Drones for hire get set down hard on rock and gravel. This foot cushions one of the four legs.
- Datum: the ground, heights in mm. The leg is an upright 18 mm tube that ends at 30 and is straight up to 103.
- A rigid plug closes the tube. Its disc, 48 across, lies from 26 to 30, and a 14.6 mm stem rises 12 into the tube. The foot must stay on this plug when the leg is pulled out of mud.
- Standing load 200 N; hardest landing 1,600 N.
- The foot must not cut into soft ground or catch on edges.
- It lives in water, mud and sun.
- Quantity: 400 a year.

Cushion and grip come from one block of dense foam, moulded round the plug in a closed tool. The foam locks over the 48 mm disc, while the opening above is only about 18 mm wide, so mud can't pull the foot off without tearing it. At 400 a year a simple mould pays.

Under the disc lie 26 mm of foam. The hardest landing presses it with 1,600 N / 1,810 mm² = 0.9 MPa, standing with 0.11. At the ground that holds only once the sole has flattened by some 4 mm. Until then it rests on a flat 22 mm across, and standing presses the foam there with up to 200 N / 377 mm² = 0.5 MPa. How far it gives is to be tested.

The foot is 68 mm across and 90 high. It ends below the leg's bend and surrounds the tube over 60 mm. Its 22 mm rounded edges slide over stones. The sides taper slightly toward both ends.

The bore for the tube is 18 mm at the bottom and narrows to 17 at the top. There the tube presses the foam back by 0.5 mm all round, so the foam steadies it over the whole 60 mm and closes the mouth to mud and water. A bore that widened to 19.2, to let the mould's core out easily, would leave a gap of 0.6 mm all round at the top: the foam would hold the tube only near the bottom, and mud and water would run in. Elastic foam doesn't need that taper: the core's 18 mm end stretches the 17 mm mouth by 6% as it is drawn, and so does the tube as it goes in.

The model, in CadQuery:

```python
"""Foot."""

import cadquery as cq

TUBE_BOND = 0.4  # play on the diameter between the plug's stem and the drawn tube, which is bonded as bought
SCORE = 0.3  # depth of a seam that is only scored
SEAM = 0.6
LEG_D = 18
LEG_WALL = 1.5
FOOT_D = 68
FOOT_H = 90
FOOT_SOLE = 26
FOOT_GRIP = 0.5  # the tube presses the foam back by this at the bore's mouth; the bore is drawn at its free size
PLUG_DISC, PLUG_T, PLUG_STEM = 48, 4, 12
LEG_END_Z = FOOT_SOLE + PLUG_T


def both_sides(half):
    """A closed outline from its right half."""
    return [*half, *((-x, y) for x, y in reversed(half))]


def turned(profile):
    """Revolves (radius, z) points about z."""
    return cq.Workplane("XZ").polyline(profile).close().revolve(360, (0, 0, 0), (0, 1, 0))


def make_tube_plug():
    """Moulded into the foot and bonded in the leg's end; its disc spreads the load over the foam sole."""
    disc, stem = PLUG_DISC / 2, LEG_D / 2 - LEG_WALL - TUBE_BOND / 2
    return turned([
        (0, 0),
        (disc - 1, 0),
        (disc, 1),
        (disc, 2),
        (LEG_D / 2 + 1, PLUG_T),
        (stem, PLUG_T),
        (stem, PLUG_T + PLUG_STEM - 1),
        (stem - 1, PLUG_T + PLUG_STEM),
        (0, PLUG_T + PLUG_STEM),
    ])


def foot_section(inset):
    r = FOOT_D / 2 - inset
    points = both_sides([(r - 2, inset), (r, FOOT_H / 2), (r - 2, FOOT_H - inset)])
    return (
        cq.Sketch()
        .polygon([*points, points[0]])
        .vertices("<Y or >Y")
        .fillet(22 - inset)
        .reset()
    )


def make_foot():
    half = foot_section(0).push([(FOOT_D / 2, FOOT_H / 2)]).rect(FOOT_D, 2 * FOOT_H, mode="i").reset()
    foot = cq.Workplane("XZ").placeSketch(half).revolve(360, (0, 0, 0), (0, 1, 0))

    seam = (
        cq.Workplane("YZ")
        .placeSketch(foot_section(-1))
        .extrude(SEAM, both=True)
        .cut(cq.Workplane("YZ").placeSketch(foot_section(SCORE)).extrude(2 * SEAM, both=True))
    )
    bore = cq.Solid.makeCone(
        LEG_D / 2, LEG_D / 2 - FOOT_GRIP, FOOT_H - LEG_END_Z, pnt=cq.Vector(0, 0, LEG_END_Z)
    )
    return (
        foot
        .cut(seam)
        .cut(make_tube_plug().translate((0, 0, FOOT_SOLE)))
        .cut(cq.Workplane(obj=bore))
    )


result = make_foot()
```
